- Job: the plug body of a trunking length. It guides the joint, carries earth and holds a contact block. 20,000 a year.
- Datum: tip and middle of the section.
- Enters a socket 28.4 x 44.4 mm inside, which stops 141.5 mm from the tip. The socket's front wall has a seat 8.2 mm across its floor, with 45° sides, standing 1.5 mm into the bore. The seat's centre is 12 mm inside the socket's end; a 5.3 mm notch runs to it from that end and stops on the M5 screw.
- An M5 clinch nut (6.4 mm hole) sits in the front at 129.5 mm and is tightened to 2 N m.
- The block inside has feet ending 7.8 mm in front of the middle. Its 3.2 x 8.4 mm peg comes through the front at 25 mm and pushes with 150 N.
- From 142 to 183 mm it sits in a casing of the same bore. 4 mm rivets: top at 177 mm, 2 mm in front of the middle; underside at 152 and 175 mm, 6 mm in front.
- A separate 1 mm sheet closes the rear, outer face 14 mm behind the middle.
- Indoors, damp.

The socket's seat has to travel the whole plug, so the front gets a channel 8.5 mm wide at its floor and 1.5 mm deep. The block's feet need support nearer the middle. A dish sunk 5 mm puts steel 0.2 mm under them, and its 3.5 x 9 mm slot takes the peg. At 150 N the slot's edge bears 150 / (8.4 x 1) = 18 MPa.

I press it from 1 mm DC01 as a channel open at the rear, so that tools reach both sides of these forms. Holes are pierced after forming, and it is zinc-plated once the rear is welded on.

The outside is 28 x 44 mm, for 0.2 mm of play per side. The first 9 mm taper, and the channel's floor falls away too, so the tip finds the socket. The tail swells to 44.3 mm high to fill its casing under the rivets. A 1.5 mm groove rings three sides at 120 mm, and the top has a 3.5 mm hole.

The part in CadQuery (millimetres):

```python
"""Tongue."""

from math import radians, tan
import cadquery as cq

CASE_W = 30
CASE_H = 46
CASE_T = 0.8
SHORT_L = 68
PLAY = 0.2
CASE_BORE = CASE_W - 2 * CASE_T, CASE_H - 2 * CASE_T
PLUG_W, PLUG_H = (size - 2 * PLAY for size in CASE_BORE)
LOCK_X, JOINT_GAP = 12, 0.5  # the notch's end stops the joint before the casings meet
SLOT_L, SLOT_H, SLOT_R = 3.5, 9, 0.5  # takes the block's peg
TONGUE_T, TONGUE_R, TONGUE_OUT = 1, 2.2, 142
SUNK = 1.5  # tip, channel, groove and the rim of the dish
TIP_L, TIP_CUT = 9, 4
CHANNEL_L, CHANNEL_W, GROOVE_X, GROOVE_W = 131, 8.5, 120, 2
DISH_X, DISH_L, DISH_H, DISH_R, DISH_SLOPE, DISH_DEEP = 25, 9, 15, 1, 7.5, 5
VENT_D = 3.5
LEAD_L, LEAD_IN = 3, 1  # channel floor and back fall away at the tip, to find the next casing and its seat
TAIL_PROUD, TAIL_RAMP = 0.15, 2  # the tail fills the short casing's height
SCREW_X = TONGUE_OUT - LOCK_X - JOINT_GAP
NUT_HOLE = 6.4
ADAPTER_OUT = 53
ADAPTER_L = 78
TIP_X = ADAPTER_OUT + SHORT_L + TONGUE_OUT
RIVET_HOLE = 4.1
TONGUE_TOP = (86, -2)
TONGUE_UNDER = [(88, -6), (111, -6)]
BEAD = 2
TONGUE_L = TIP_X - ADAPTER_L - BEAD
TONGUE_HOLES = [(TIP_X - x, y, side) for side, holes in ((1, [TONGUE_TOP]), (-1, TONGUE_UNDER)) for x, y in holes]
TIP_CORNER = [(0, TIP_CUT - PLUG_H / 2), (0, -PLUG_H / 2), (TIP_CUT + SUNK, -PLUG_H / 2)]


def rounded_rect(length, height, radius, place):
    """A rectangle with rounded corners, centred on place."""
    return cq.Sketch().rect(length, height).vertices().fillet(radius).reset().moved(cq.Location(place))


def tongue_form(inset):
    """The solid inside the tongue's outer face (inset 0) or inner face (inset one thickness)."""
    mitre = inset * tan(radians(22.5))
    floor, rim = GROOVE_W / 2 + mitre, GROOVE_W / 2 + mitre + SUNK
    lip = SUNK * (1 - LEAD_L / TIP_L)
    stations = [(0, SUNK + LEAD_IN, SUNK), (LEAD_L, lip, lip), (TIP_L, 0, 0),
                (GROOVE_X - rim, 0, 0), (GROOVE_X - floor, SUNK, SUNK), (GROOVE_X + floor, SUNK, SUNK), (GROOVE_X + rim, 0, 0),
                (TONGUE_OUT, 0, 0), (TONGUE_OUT + TAIL_RAMP, 0, -TAIL_PROUD), (TONGUE_L - TAIL_RAMP, 0, -TAIL_PROUD), (TONGUE_L, 0, 0)]
    sections = [
        rounded_rect(2 * PLUG_W, PLUG_H - 2 * (sides + inset), TONGUE_R - inset, (front + inset + PLUG_W / 2, 0, x))
        for x, front, sides in stations
    ]
    form = cq.Workplane("YZ").placeSketch(*sections).loft(ruled=True)

    sunk = (0, SUNK + inset - PLUG_W / 2, 0)
    # channel for the seat of the next casing
    width = CHANNEL_W + 2 * mitre
    channel = cq.Workplane("XZ", origin=sunk).slot2D(2 * CHANNEL_L + width, width).extrude(2 * SUNK, taper=-45)
    # dish that holds the contact block
    sections = [
        rounded_rect(DISH_L + 2 * grown, DISH_H + 2 * grown, DISH_R + grown, (DISH_X, 0, SUNK - deep))
        for deep, grown in ((DISH_DEEP, mitre / 2), (SUNK, DISH_SLOPE + mitre * 1.5), (-SUNK, DISH_SLOPE + mitre + 2 * SUNK))
    ]
    dish = cq.Workplane("XZ", origin=sunk).placeSketch(*sections).loft(ruled=True)
    return form.cut(channel).cut(dish)


# pressed as a channel, closed by a welded back and zinc-plated as one
tongue = tongue_form(0).cut(tongue_form(TONGUE_T))

# the flanges' edges carry the back
tongue = tongue.cut(
    cq.Workplane("XY", origin=(0, PLUG_W / 2 - TONGUE_T, 0))
    .polyline([(0, -LEAD_IN), (TIP_L, 0), (TONGUE_L, 0), (TONGUE_L, 2 * PLUG_W), (0, 2 * PLUG_W)])
    .close()
    .extrude(PLUG_H, both=True)
)
tongue = tongue.cut(cq.Workplane("XZ").polyline(TIP_CORNER).close().extrude(PLUG_W, both=True))

tongue = tongue.cut(
    cq.Workplane("XZ").placeSketch(rounded_rect(SLOT_L, SLOT_H, SLOT_R, (DISH_X, 0, 0))).extrude(PLUG_W)
)
tongue = tongue.cut(cq.Workplane("XZ").center(SCREW_X, 0).circle(NUT_HOLE / 2).extrude(PLUG_W))

for x, y, side, d in ((DISH_X, 0, 1, VENT_D), *[(*hole, RIVET_HOLE) for hole in TONGUE_HOLES]):
    tongue = tongue.cut(cq.Workplane("XY").center(x, y).circle(d / 2).extrude(side * PLUG_H))

result = tongue
```
